A hand lever's cam turns on this stationary shaft and presses a ram down. Turning the shaft itself sets how deep the ram goes.

Along the axis, from the outer face of the cover (mm):
- Cover bore 16, from 0 to 8; wall bore 16, from 34 to 43, in line with it.
- Cam centred at 21, bore 22, on 31 loose needles 2 x 15.8 that run directly on the shaft. Loose spacer rings, bore 18, fill both sides.
- Setting plate in front of the cover, 3.04 thick, with a hexagon hole 14.2 across flats. It turns through 120 degrees and is then clamped. At mid-turn two corners of the hexagon point straight up and down.

Requirements:
- The cam's height changes by at least 0.6 over that turn.
- 26 kN upward from the cam, at slow hand speed.
- Oiled weekly.
- 2,000 a year.

The needles roll on the shaft, so its surface must be as hard as a bearing race, while the core has to bend without cracking. Case-hardening steel 16MnCr5 gives both. It is turned, its hexagon milled, then hardened to 60 HRC with a 0.7 mm case and ground.

The journals are 15.96 mm. Between them sits a race of 17.97 mm, 25.8 mm long and 0.4 mm off centre. Turning it 60 degrees each way moves the cam by 2 x 0.4 x sin 60 = 0.69 mm. The race still stands at least 0.6 mm proud of the journals all round, so it can be ground in one pass.

With 26 kN spread over the needles, bending at mid-span is about 185 Nm, or 325 MPa in the race section. The front end is a 14 mm hexagon, 3.24 mm long. Both ends have a 60 degree centre hole, 3 mm wide, on the journals' axis, so the shaft can be turned and ground between centres; in a 90 degree cone a centre would bear only on its point. A 1.6 mm pilot keeps that point free. The race is ground with a journal held 0.4 mm off centre.

If the journals met the race in sharp corners, a grinding wheel couldn't finish them and the hardened shaft would start to crack there. So each journal has a groove beside the race, 2 mm wide and 0.43 mm deep, with a 0.4 mm radius at its root; a larger radius would stand out of the groove and foul the edge of the bore. The grooves shorten the journals' bearing next to the race, which raises the bending at mid-span from about 172 Nm to the 185 Nm above. At the grooves it is at most 71 Nm, or 210 MPa, and about 450 MPa at the root of the radius, which the hard case bears easily.

The part in build123d (millimetres):

```python
"""Eccentric shaft."""

from math import cos, radians, sin, sqrt
from build123d import *

RUN = 0.04
END_PLAY = 0.2
NEEDLE_PLAY = 0.03
COVER_T = 8
WALL_Y = 34
BACK_Y = 43
CAM_BEARING = (18, 22, 31)
SHAFT_D = 16
ECCENTRIC = 0.4
DEPTH_HEX = 14
PLATE_T = 3.04
RELIEF = (15.1, 2, 0.4)  # grooves beside the race: diameter at the root, width, root radius


def turned(point, angle, origin=(0, 0)):
    """A point given about origin, turned anticlockwise."""
    c, s = cos(radians(angle)), sin(radians(angle))
    return origin[0] + point[0] * c - point[1] * s, origin[1] + point[0] * s + point[1] * c


CAM_RACE = (0, CAM_BEARING[0] - NEEDLE_PLAY, WALL_Y - COVER_T - END_PLAY, 0.4)
CUT = Mode.SUBTRACT
BASE = (Align.CENTER, Align.CENTER, Align.MIN)


def outline(corners):
    """A face through corners (u, v) or (u, v, fillet radius)."""
    face = Face(Wire.make_polygon([c[:2] for c in corners]))
    for u, v, radius in (c for c in corners if len(c) == 3):
        face = face.fillet_2d(radius, [face.vertices().sort_by_distance((u, v, 0))[0]])
    return face


def extrude_z(face, z0, z1, mode=Mode.ADD):
    """Extrudes a plan (x, y)."""
    extrude(Plane.XY.offset(z0) * face, z1 - z0, dir=(0, 0, 1), mode=mode)


def hexagon_corners(flats):
    return [turned((0, flats / sqrt(3)), 60 * k) for k in range(6)]


def hexagon(flats, z0, z1, mode=Mode.ADD):
    extrude_z(outline(hexagon_corners(flats)), z0, z1, mode)


def revolved(profile, mode=Mode.ADD):
    """Revolves corners (radius, z)."""
    revolve(Plane.XZ * outline(profile), Axis.Z, mode=mode)


def ring_profile(bore, outside, length, edge):
    r = outside / 2
    return [(bore / 2, 0), (r - edge, 0), (r, edge), (r, length - edge), (r - edge, length), (bore / 2, length)]


def make_ring(bore, outside, length, edge=0.2):
    with BuildPart() as ring:
        revolved(ring_profile(bore, outside, length, edge))
    return ring.part


with BuildPart() as shaft:
    revolved(ring_profile(0, SHAFT_D - RUN, BACK_Y, 0.5))
    add(Pos(-ECCENTRIC, 0, COVER_T + 0.1) * make_ring(*CAM_RACE))
    with BuildPart():  # hexagon for the depth plate
        with Locations((0, 0, -PLATE_T - END_PLAY)):
            Cylinder((SHAFT_D - RUN) / 2, PLATE_T + END_PLAY, align=BASE)
        hexagon(DEPTH_HEX, -PLATE_T - END_PLAY, 0, Mode.INTERSECT)
    Cylinder((SHAFT_D - RUN) / 2, COVER_T, align=BASE)  # front journal
    root, width, radius = RELIEF
    for z in (COVER_T + 0.1 - width, COVER_T + 0.1 + CAM_RACE[2]):  # let the grinding wheel run out
        revolved([(root / 2, z, radius), (SHAFT_D / 2, z), (SHAFT_D / 2, z + width), (root / 2, z + width, radius)], CUT)
    with Locations(Pos(0, 0, -PLATE_T - END_PLAY), Pos(0, 0, BACK_Y) * Rot(180, 0, 0)):  # centre holes
        Cone(1.5, 0, 1.5 * sqrt(3), align=BASE, mode=CUT)  # 60 degrees
        Cylinder(0.8, 3, align=BASE, mode=CUT)  # pilot

result = shaft.part
```
